Two motors in a wheel unit carry the same pinion at different heights, 8.3 mm apart. This spacer makes the difference: on one motor it goes above the pinion, on the other below it. One part has to serve both places.

It slides over a 7.985 mm motor shaft. Its neighbours are the flat end of the pinion, bored 8.03 mm with a 0.4 mm chamfer, and either a shim washer of 8 x 12 mm or another spacer of 11.2 mm outside diameter. A #10-32 screw in the shaft's end clamps the whole stack; at 4 N m that is about 4.1 kN. It carries no torque, because the pinion is keyed. Make 3,000 a year.

Length is the function: 8.3 mm, faced after parting off, so that both pinions stand at the right height whichever way the stack is built. The part is symmetrical end to end and can't go on the wrong way round.

The outside is 11.2 mm, inside the shim's 12 mm and level with the other spacer. The bore of 8.1 mm slides over the shaft with about 0.1 mm of play, since nothing needs to be centred here.

With its own 0.3 mm chamfers and the pinion's chamfer and keyway, about 26 mm² of the end face bears, so 4.1 kN presses on it at about 158 MPa. That is under 60% of the yield of 6061-T6, and steel would only add weight. It is turned and drilled from bar, and tumbled and anodised at the end.

The model, in CadQuery:

```python
"""Long pinion spacer."""

import cadquery as cq

B698_BORE = 8
LARGE_W = 7.5
GEAR_GAP = 0.8
PINION_SPACER_D = 11.2
SPACER_PLAY = 0.1
LONG_SPACER_L = LARGE_W + GEAR_GAP
SPACER_LEAD = 0.3

result = (
    cq.Workplane("XY")
    .circle(PINION_SPACER_D / 2)
    .circle((B698_BORE + SPACER_PLAY) / 2)
    .extrude(LONG_SPACER_L)
    .faces("<Z or >Z")
    .edges()
    .chamfer(SPACER_LEAD)
)
```
